This is the roof of a spraying drone's 40 mm high body: it holds the tops of six arm hinges, which in flight push inwards with up to 3.4 kN from opposite sides, and speed controllers of 60 x 28 x 14 mm must come out through it. Measured from the centre, x along a side arm and y to the nose, it meets M3 threads at radii 180, 206 and 232 mm, 16 mm either side of each of six arms 60° apart, M3 posts midway between arms at radii 127 (under a hatch) and 203 mm, and 2 mm walls at radius 210 mm with 20 mm tabs at ±50 mm. It also takes four 15 mm battery sockets at x ±21 and ±43, y -160; a mast foot with three M3 threads on a 20 mm circle at (0, 165); a 16 x 8 mm power socket at (149, -60) with M3 threads 12.5 mm either side; and 12 mm cable entries at (104, -106) and (24, 165). Yearly need: 150.

The question is how large an opening the roof can bear. The hatch posts stand at radius 127 mm, so I cut a 210 mm circle. It passes the controllers and a hand with a plug, and leaves about 20 mm of sheet inside the post holes.

Across the middle some 200 mm of width remains after the smaller holes. In 2 mm sheet, 3.4 kN gives about 8.5 MPa there on average. The edge of the opening bears more, because the push has to go round it and bends the plate like a ring, 112 mm wide at a mean radius of 161 mm: 0.32 x 3.4 kN x 161 mm is 175 N m, or some 55 MPa at the edge that faces the hinges, with the ring's curvature counted. 7075-T6 yields near 500 MPa. Sheet this thin buckles sooner than it yields. The opening's edge is pressed hardest towards nose and tail: 0.18 x 3.4 kN x 161 mm is 100 N m, or 31 MPa, and half the push adds 8 MPa, but a hatch post holds the sheet there. Midway to the next post, 127 mm on, 63 N m and 1.5 kN leave 26 MPa, and at that post the edge is no longer pressed. Between the posts the sheet is free for 75 mm, from the opening to the hinge's first screws. A 2 mm plate of 75 x 127 mm with one long edge free bears 0.77 x 66 GPa x (2/75)², about 36 MPa, even when pressed evenly all over. So the roof can bear the opening, with buckling as the nearer limit. The material is 7075-T6, laser-cut and anodised: all features are flat, and 150 plates a year don't pay for a press tool.

The battery sockets get 16 mm holes, 0.5 mm clear all round, so the plate can be lowered over all four once they are wired. At 22 mm pitch this leaves 6 mm between neighbours. The power socket's window has 0.15 mm a side, and its two screws hold it. The outline carries an ear over each hinge, out to 238 mm, for the last pair of screws.

CAD program (CadQuery, mm):

```python
"""Top plate."""

import math
import cadquery as cq

CLEAR = {3: 3.4, 4: 4.5, 5: 5.5}
SHEET = 2
FRAME_CORNER = [(218, 56), (228, 50), (238, 26)]  # half a corner of the plate: along the arm, across it
OPENING_D = 210  # under the hatch
WALL_R = 210
TAB_AT = 50
TAB_L = 20
TAB_SLOT = 2.3
HATCH_POST_R = 127
EDGE_POST_R = 203
GROMMET_HOLE = 12
ROOF_GROMMET = (24, 165)
ARMS = {"right": 0, "front right": 60, "front left": 120, "left": 180, "rear left": 240, "rear right": 300}
PIVOT_R = 250
HINGE_W = 38
CHEEK_T = 6
CHEEK_SCREWS = (-18, -44, -70)
BULLETS_X = (-43, -21, 21, 43)
BULLETS_Y = -160
BULLET_D = 15
BULLET_EYES, BULLET_EYE_D = [(-22, 0), (0, -5), (0, 5), (22, 0)], 2  # round each pair of sockets
AUX_AT = (149, -60)
AUX_SCREWS = 25
GLAND_AT = (104, -106)
GLAND_D = 12
XT_W = 16
XT_H = 8
MAST_Y = 165
MAST_PCD = 20


def turned(point, angle):
    c, s = math.cos(math.radians(angle)), math.sin(math.radians(angle))
    return (point[0] * c - point[1] * s, point[0] * s + point[1] * c)


def ring_of(radius, count, start=0):
    return [turned((radius, 0), start + 360 * k / count) for k in range(count)]


CHEEK_Y = (HINGE_W - CHEEK_T) / 2
CHEEK_HOLES = [turned((PIVOT_R + x, y), angle) for angle in ARMS.values() for y in (-CHEEK_Y, CHEEK_Y) for x in CHEEK_SCREWS]
HATCH_POSTS, EDGE_POSTS = ring_of(HATCH_POST_R, 6, 30), ring_of(EDGE_POST_R, 6, 30)
MAST_HOLES = ring_of(MAST_PCD / 2, 3, 90)
AUX_HOLES = [(AUX_AT[0] + side * AUX_SCREWS / 2, AUX_AT[1]) for side in (-1, 1)]


def deck():
    """The hexagon with its hinge ears, the holes for the hinges' and posts' screws, and the walls' slots."""
    corner = [(r, -w) for r, w in FRAME_CORNER] + FRAME_CORNER[::-1]
    body = (
        cq.Workplane("XY")
        .polyline([turned(point, angle) for angle in ARMS.values() for point in corner])
        .close()
        .extrude(SHEET)
        .edges("|Z")
        .fillet(4)
        .faces(">Z")
        .workplane(origin=(0, 0, 0))
        .pushPoints(CHEEK_HOLES + HATCH_POSTS + EDGE_POSTS)
        .hole(CLEAR[3])
    )
    for angle in range(30, 390, 60):
        slots = (
            cq.Workplane("XY")
            .transformed(rotate=(0, 0, angle))
            .pushPoints([(WALL_R, -TAB_AT), (WALL_R, TAB_AT)])
            .slot2D(TAB_L + TAB_SLOT, TAB_SLOT, 90)
            .extrude(SHEET)
        )
        body = body.cut(slots)
    return body


aux_window = (
    cq.Workplane("XY")
    .center(*AUX_AT)
    .rect(XT_W + 0.3, XT_H + 0.3)
    .extrude(SHEET)
    .edges("|Z")
    .fillet(1.2)
)

plate = (
    deck()
    .faces(">Z")
    .workplane(origin=(0, 0, 0))
    .pushPoints([(0, 0)])
    .hole(OPENING_D)
    .pushPoints([(x, BULLETS_Y) for x in BULLETS_X])
    .hole(BULLET_D + 1)
    .pushPoints([(side * sum(BULLETS_X[2:]) / 2 + x, BULLETS_Y + y) for side in (-1, 1) for x, y in BULLET_EYES])
    .hole(BULLET_EYE_D)
    .pushPoints([(x, MAST_Y + y) for x, y in MAST_HOLES] + AUX_HOLES)
    .hole(CLEAR[3])
    .pushPoints([GLAND_AT])
    .hole(GLAND_D + 0.2)
    .pushPoints([ROOF_GROMMET])
    .hole(GROMMET_HOLE)
    .cut(aux_window)
)

result = plate
```
